Two of these stand in the housing of a wafer robot, joining its base to its top plate and guiding the lift carriage. Base and top plate are 302 mm apart; each meets an end with two M8 screws 28 mm apart and a 6 mm dowel between them. Heights below are from the lower end.

One face carries a 15 mm wide, 300 mm long profile rail, centred at 151 mm and tapped M5 from behind every 60 mm. The rail's foot lies 19 mm from the opposite face, where a sheet cover is held by M5 screws 30 mm apart at 115 and 263 mm. Two motor cables, 4 and 5 mm thick, cross behind that cover at about 186 mm. Switches with two M3 screws 15 mm apart sit on one edge at 47, 78 and 247 mm. The carriage applies a couple of up to 21 N m. 600 are needed a year.

The rail needs a straight, stiff seat, and steel gives that from bright flat bar, 60 × 20 mm. Rail seat and both ends are milled in one set-up, so the seat stands square to the plates.

The seat is a groove 15.2 mm wide and 1 mm deep, which puts the rail's foot at 19 mm. It leaves the rail 0.2 mm of side play, so the rail is pressed against one flank, which sets it straight, while its screws are tightened. The rail's M5 screws come from behind in counterbores 9 mm deep, so their heads lie under the cover.

A slot 16 mm high and 7 mm deep lets the cables cross between two rail screws. It leaves 13 mm of steel, 12 mm at the groove. Even the full 21 N m there gives 21,000 / (60 × 12² / 6) = 15 MPa.

Each end has M8 threads 18 mm deep and a press hole for the dowel. All switch holes are in every piece, so one part serves both sides.

The model, in CadQuery:

```python
"""Upright. The rail lies on its -x face, the cover on its +x face.

Its lower end is at z = 0. FLANGE_TOP and the heights named Z or ZS count from the base's underside, 10 mm (BASE_T) below that end.
"""

import cadquery as cq

CLEAR = {3: 3.4, 4: 4.5, 5: 5.5, 8: 9}
SUNK = {3: 6, 4: 8, 5: 10, 8: 14}  # counterbores
PIN_FIT = 0.02  # a pin's hole is reamed so much under to grip it, or over to let it slip in
BASE_T = 10
FLANGE_T = 8
FLANGE_TOP = 320
FLANGE_Z = FLANGE_TOP - FLANGE_T
STRAP_ZS = (125, 273)
STRAP_PITCH = 30
UPRIGHT_T, UPRIGHT_W, UPRIGHT_H, UPRIGHT_BOLTS = 20, 60, FLANGE_Z - BASE_T, 28  # the uprights that carry the rails
CHASE_Z, CHASE_W, CHASE_DEPTH = 196, 16, 7  # the lift motor's cables pass behind the upright
DOWEL, DOWEL_L, DOWEL_OUT = 6, 14, 4
RAIL_W = 15
RAIL_PITCH = 60
RAIL_SEAT = 1
RAIL_SEAT_W = RAIL_W + 0.2
RAIL_Z = (BASE_T + FLANGE_Z) / 2
SWITCH_W = 12
SWITCH_BOLTS = 15
SWITCH_ZS = (57, 88, 257)

STRAP_HOLES = [(y, z - BASE_T) for z in STRAP_ZS for y in (-STRAP_PITCH / 2, STRAP_PITCH / 2)]
RAIL_HOLES = [(0, RAIL_Z - BASE_T + k * RAIL_PITCH) for k in range(-2, 3)]
SWITCH_HOLES = [(SWITCH_W / 2, z - BASE_T + y) for z in SWITCH_ZS for y in (-SWITCH_BOLTS / 2, SWITCH_BOLTS / 2)]

cover_face = cq.Workplane("YZ", origin=(UPRIGHT_T / 2, 0, 0))
switch_face = cq.Workplane("XZ", origin=(-UPRIGHT_T / 2, -UPRIGHT_W / 2, 0))

seat = cq.Workplane("XY", origin=(-UPRIGHT_T / 2, 0, 0)).box(2 * RAIL_SEAT, RAIL_SEAT_W, UPRIGHT_H, centered=(True, True, False))
chase = cq.Workplane("XY", origin=(UPRIGHT_T / 2, 0, CHASE_Z - BASE_T)).box(2 * CHASE_DEPTH, UPRIGHT_W, CHASE_W)

upright = (
    cq.Workplane("XY")
    .box(UPRIGHT_T, UPRIGHT_W, UPRIGHT_H, centered=(True, True, False))
    .cut(seat)
    .cut(chase)
    .copyWorkplane(cover_face)
    .pushPoints(RAIL_HOLES)
    .cboreHole(CLEAR[5], SUNK[5], 9, UPRIGHT_T)
    .copyWorkplane(cover_face)
    .pushPoints(STRAP_HOLES)
    .hole(5, 12)
    .copyWorkplane(switch_face)
    .pushPoints(SWITCH_HOLES)
    .hole(3, 7)
)

ends = [(0, -UPRIGHT_BOLTS / 2), (0, UPRIGHT_BOLTS / 2)]
for z, inward in ((0, 1), (UPRIGHT_H, -1)):
    end_face = cq.Workplane("XY", origin=(0, 0, z))
    bolts = end_face.pushPoints(ends).circle(8 / 2).extrude(inward * 18)
    dowel = end_face.circle((DOWEL - PIN_FIT) / 2).extrude(inward * (DOWEL_L - DOWEL_OUT + 1))
    upright = upright.cut(bolts).cut(dowel)

result = upright
```
